The hub carries a glass code disc and a magnet on the end of an encoder's shaft. Measure from the shaft's shoulder, rearward, in mm.

The journal is 10.033 across and 8 long, in magnetic stainless steel. A shim, 16 across and nominally 0.5 thick, lies between shoulder and hub. The disc is 45 across, 1.1 thick, with a 17.6 bore; its front face must stand at 9.5 and run true, and it is centred by hand before it is fixed. A ring magnet, 12 across and 2.5 thick, with a 4 bore, faces a sensor board at 13.5 and must end at 12.8. It should be kept clear of magnetic metal. Just in front of the disc, fixed parts begin at radius 12.5.

It turns at 4,000 rpm, from 0 to 60 °C. Service must be able to take the hub off with the disc unbroken. Yearly need: 10,000.

Brass C360 is non-magnetic, so it can hold the magnet 2.3 mm beyond the steel shaft's end, and it turns cleanly. Bore, pilot and disc seat are finished in one chucking, so the disc's seat is square to the shaft.

The bore is 10 H7, which gives 0.013 or more of press, even on a journal at its smallest, 10.028. The flange is 23 across and 3 thick: it gives the glass a flat seat and still passes the fixed parts by 1 mm.

The disc's pilot is 17 across, 0.3 a side smaller than the glass. That is the room for centring and for a soft glue, which lets the brass grow inside the glass when warm.

The magnet drops into a 12.1 pocket, 2.5 deep, and ends flush. Behind the disc a groove 1.1 wide leaves a 1 mm collar. A collet grips there and draws the hub off without touching the glass, while the puller's spindle pushes on the shaft's end through the magnet's 4 bore.

CAD program (CadQuery, mm):

```python
"""Disc hub.

It is built from its front end, z = 0, which lies on the shim, nominally 0.5 behind the shaft's shoulder; z runs rearward.
HOUSING_END and the names that end in _Z are places behind the encoder's mounting face, where the shoulder is at 48.5.
"""

import cadquery as cq

LEAD = 0.5  # lead-in of bores, spigots and shaft ends
EDGE = 0.3  # broken edges of the turned pieces
BEARING_W = 9
FRONT_BEARING_Z = 9
SPACER_L = 16
REAR_BEARING_Z = FRONT_BEARING_Z + BEARING_W + SPACER_L
HOUSING_END = REAR_BEARING_Z + BEARING_W
SHOULDER_Z = HOUSING_END + 5.5
BASE_L = 19  # the optical base, from the housing to the detector board
DETECTOR_Z = HOUSING_END + BASE_L
DISC_T = 1.1
ARRAY_T = 2
ARRAY_CLEAR = 0.9
GAP_SHIM_T = 0.5
DISC_Z = DETECTOR_Z - ARRAY_T - ARRAY_CLEAR - DISC_T
HUB_BORE, HUB_D = 10, 17  # the bore is H7
HUB_FLANGE_D, HUB_FLANGE_T = 23, 3
PULLER_GROOVE_D, PULLER_GROOVE_W, PULLER_COLLAR = 15.6, 1.1, 1  # behind the disc: a collet draws the hub off with the disc whole
MAGNET_T = 2.5
MAGNET_HOLE = 12.1
HUB_Z = SHOULDER_Z + GAP_SHIM_T
HUB_SEAT = DISC_Z - HUB_Z
HUB_L = HUB_SEAT + DISC_T + 0.1 + PULLER_GROOVE_W + PULLER_COLLAR

flange = (
    cq.Workplane("XY", origin=(0, 0, HUB_SEAT - HUB_FLANGE_T))
    .circle(HUB_FLANGE_D / 2)
    .extrude(HUB_FLANGE_T)
    .edges("%CIRCLE")
    .chamfer(EDGE)
)
puller_groove = (
    cq.Workplane("XY", origin=(0, 0, HUB_L - PULLER_COLLAR))
    .circle(HUB_FLANGE_D / 2)
    .circle(PULLER_GROOVE_D / 2)
    .extrude(-PULLER_GROOVE_W)
)

hub = (
    cq.Workplane("XY")
    .circle(HUB_D / 2)
    .extrude(HUB_L)
    .edges("%CIRCLE")
    .chamfer(EDGE)
    .union(flange)
    .faces(">Z")
    .workplane(origin=(0, 0, HUB_L))
    .cboreHole(HUB_BORE, MAGNET_HOLE, MAGNET_T)
)
hub = hub.faces("<Z").edges(cq.selectors.RadiusNthSelector(0)).chamfer(LEAD)
hub = hub.faces(">Z").edges(cq.selectors.RadiusNthSelector(0)).chamfer(EDGE)

result = hub.cut(puller_groove)
```
